This is the small half of a servo's first compound gear, which runs loose on a fixed 2 mm m6 pin. Put z = 0 at the gear's underside, where it rides on a brass flange. A 1 mm thick aluminium wheel, z 0 to 1, must be fixed to it and drive it; that wheel's hole can be broached to any shape you ask for, up to about 4 mm across. Your teeth drive a 51-tooth wheel at 4.64:1: module 0.3, 20 degrees, shift -0.61, its axis 9.25 mm away, its teeth at z 1.5 to 2.8. Another gear on the same pin begins at z 3.3. Torque at a stall is 0.065 N m and speed is up to 6,200 rpm, in grease. Play on the pin feeds the servo's backlash, so keep it near 0.02 mm. Annual need: 100,000.

4.64:1 against 51 teeth means 11 teeth. Unshifted they would be undercut, which takes a shift of about 0.35 to avoid; I use 0.45. That also leaves 0.4 mm of steel between the tooth roots and the 2.02 mm bore.

The material is 420 stainless, hardened after cutting, since these few teeth mesh far more often than the wheel's.

A hob can't run out against a wheel, so the pinion is hobbed from end to end, 3.25 mm long, which ends 0.05 mm below the next gear. Over the lowest 1 mm its teeth are turned down from 4.17 to 3.5 mm. The aluminium wheel is broached to match and pressed on up to the shoulder, so the tooth flanks carry the torque and the press fit only holds the wheel in place. Small chamfers lead in the wheel and the pin.

CAD program (CadQuery, mm):

```python
"""Pinion 1."""

import math
import cadquery as cq

PIN_SPACING = 9.25
STAGE_2 = (0.3, 11, 51, PIN_SPACING, 0.45, 0.04)
PRESSURE_ANGLE = 20
FACE_GAP = 0.5
FACE_PLAY = 0.05
CENTRE_PLAY = 0.02
CENTRE_PIN_D = 2
CENTRE_BORE = CENTRE_PIN_D + CENTRE_PLAY
END_CHAMFER = 0.2
BORE_CHAMFER = 0.15
WHEEL_1_Z = 23.1
WHEEL_1_T = 1
PINION_1_STUB_D = 3.5
WHEEL_2_Z = WHEEL_1_Z + WHEEL_1_T + FACE_GAP
WHEEL_2_T = 1.3
PINION_3_Z = WHEEL_2_Z + WHEEL_2_T + FACE_GAP
PINION_1_L = PINION_3_Z - FACE_PLAY - WHEEL_1_Z


def polar(r, degrees):
    return r * math.cos(math.radians(degrees)), r * math.sin(math.radians(degrees))


def involute(angle):
    return math.tan(angle) - angle


def pinion_of(stage):
    """Module, teeth, shift and thinning."""
    return stage[0], stage[1], stage[4], 0


def tip_radius(gear):
    module, teeth, shift, _ = gear
    return module * (teeth / 2 + 1 + shift)


def root_radius(gear):
    return tip_radius(gear) - 2.25 * gear[0]


def half_tooth(r, gear, angle=PRESSURE_ANGLE):
    """Half the angle that an involute tooth spans at radius r, in degrees."""
    module, teeth, shift, thinning = gear
    alpha = math.radians(angle)
    roll = math.acos(min(module * teeth / 2 * math.cos(alpha) / r, 1))
    at_pitch = (math.pi / 2 + 2 * shift * math.tan(alpha) - thinning / module) / teeth
    return math.degrees(at_pitch + involute(alpha) - involute(roll))


def gear_outline(gear, angle=PRESSURE_ANGLE):
    """An involute spur gear with a tooth on +x."""
    module, teeth, tip, root = *gear[:2], tip_radius(gear), root_radius(gear)
    start = max(root, module * teeth / 2 * math.cos(math.radians(angle)))
    middle = (start + tip) / 2
    foot, waist, crest = (half_tooth(r, gear, angle) for r in (start, middle, tip))
    pitch = 360 / teeth
    outline = cq.Workplane("XY").moveTo(*polar(root, -foot))
    for centre in (k * pitch for k in range(teeth)):
        if start > root:
            outline = outline.lineTo(*polar(start, centre - foot))
        outline = (
            outline.threePointArc(polar(middle, centre - waist), polar(tip, centre - crest))
            .threePointArc(polar(tip, centre), polar(tip, centre + crest))
            .threePointArc(polar(middle, centre + waist), polar(start, centre + foot))
        )
        if start > root:
            outline = outline.lineTo(*polar(root, centre + foot))
        outline = outline.threePointArc(
            polar(root, centre + pitch / 2), polar(root, centre + pitch - foot)
        )
    return outline.close()


def turned(*points):
    """A half section (r, z) revolved about z."""
    return cq.Workplane("XZ").polyline(points).close().revolve(360, (0, 0, 0), (0, 1, 0))


gear = pinion_of(STAGE_2)
length = PINION_1_L
bore = CENTRE_BORE
stub_d = PINION_1_STUB_D
stub_l = WHEEL_1_T

tip, clear = tip_radius(gear), tip_radius(gear) + END_CHAMFER
blank = turned(
    (bore / 2, BORE_CHAMFER),
    (bore / 2 + BORE_CHAMFER, 0),
    (stub_d / 2 - END_CHAMFER, 0),
    (stub_d / 2, END_CHAMFER),
    (stub_d / 2, stub_l),
    (clear, stub_l),
    (clear, length - 2 * END_CHAMFER),
    (tip - END_CHAMFER, length),
    (bore / 2 + BORE_CHAMFER, length),
    (bore / 2, length - BORE_CHAMFER),
)

result = gear_outline(gear).extrude(length).intersect(blank)
```
